Please design the carrier for a key switch on the rear of an outdoor battery machine. The rear panel is flat, 3 mm steel, and leans 12 degrees.

Measured from the switch's centre, the panel has a window 100 mm wide and 36 mm high for the leads and the switch's body. Four M4 threads are at 70 mm to each side and 25 mm above and below. A foam gasket, 1.5 mm thick, goes between panel and carrier and is squeezed to 1 mm.

The switch has a 19 mm barrel with two flats, 16 mm apart, and a 22 mm nut behind. It must not turn with the key. A fitter should be able to take out the switch with its leads from outside. Rain runs down the panel. One per machine, 600 a year.

A flat plate over the window does it. The switch is mounted on the plate at the bench and comes out with it, so nobody has to reach behind the panel.

I make it 160 x 68 mm. That leaves 30 mm of overlap at each end of the window and 16 mm above and below, a broad land for the gasket. There are six screw holes, 9 mm from the long edges: four of them 10 mm from the ends, and two at mid-length.

The only loads are a hand on the key and the squeezed foam. 1.5 mm DC01 is enough for the hand, but not for the foam with screws only at the corners. Foam squeezed by a third presses with some 0.05 MPa, or 0.8 N/mm along the 16 mm land. Over the 140 mm between screws that would bow half the plate's width, 34 mm, by 2 mm, and the whole squeeze is only 0.5 mm. So with four screws the gasket would hardly seal at mid-length, where rain runs down on it. The plate therefore has two more holes, 25 mm straight above and below the switch's centre. They need two things beyond the brief: I ask the panel's designer for two more M4 threads at these places, and the gasket gets two more 4.5 mm holes. Over 70 mm the bow is a sixteenth, about 0.12 mm, and 1.5 mm is then enough. The plate is laser cut and powder coated, with no bends. The corners have a 3 mm radius.

The centre hole repeats the barrel's shape, 19.4 mm across and 16.4 mm over the flats, so the plate itself stops the switch from turning. The screw holes are 4.8 mm, to allow for coating and for the panel's threads.

CAD program (CadQuery, mm):

```python
"""Key plate. Carries the key switch, and covers the window to its leads. Origin: the middle of its back."""

import cadquery as cq

T_COVER = 1.5
CLEAR = {3: 3.4, 4: 4.5, 5: 5.5, 6: 6.6, 8: 9, 10: 11, 12: 13.5}
PANEL_PLAY = 0.4
KEY_D, KEY_FLATS = 19, 16  # the double-D barrel of cam locks and key switches
KEY_PLATE = (160, 68)
KEY_SCREWS = [(x, v) for x in (-70, 0, 70) for v in (-25, 25)]  # the middle pair keeps the foam from bowing the plate


def double_d(t):
    """The hole for a lock's barrel, whose two flats keep it from turning."""
    flats = cq.Workplane("XY").rect(KEY_FLATS + PANEL_PLAY, 2 * KEY_D).extrude(t)
    return cq.Workplane("XY").circle((KEY_D + PANEL_PLAY) / 2).extrude(t).intersect(flats)


plate = (
    cq.Workplane("XY")
    .box(*KEY_PLATE, T_COVER, centered=(True, True, False))
    .edges("|Z")
    .fillet(3)
    .cut(double_d(T_COVER))
    .faces(">Z")
    .workplane(origin=(0, 0, T_COVER))
    .pushPoints(KEY_SCREWS)
    .hole(CLEAR[4] + 0.3)
)

result = plate
```
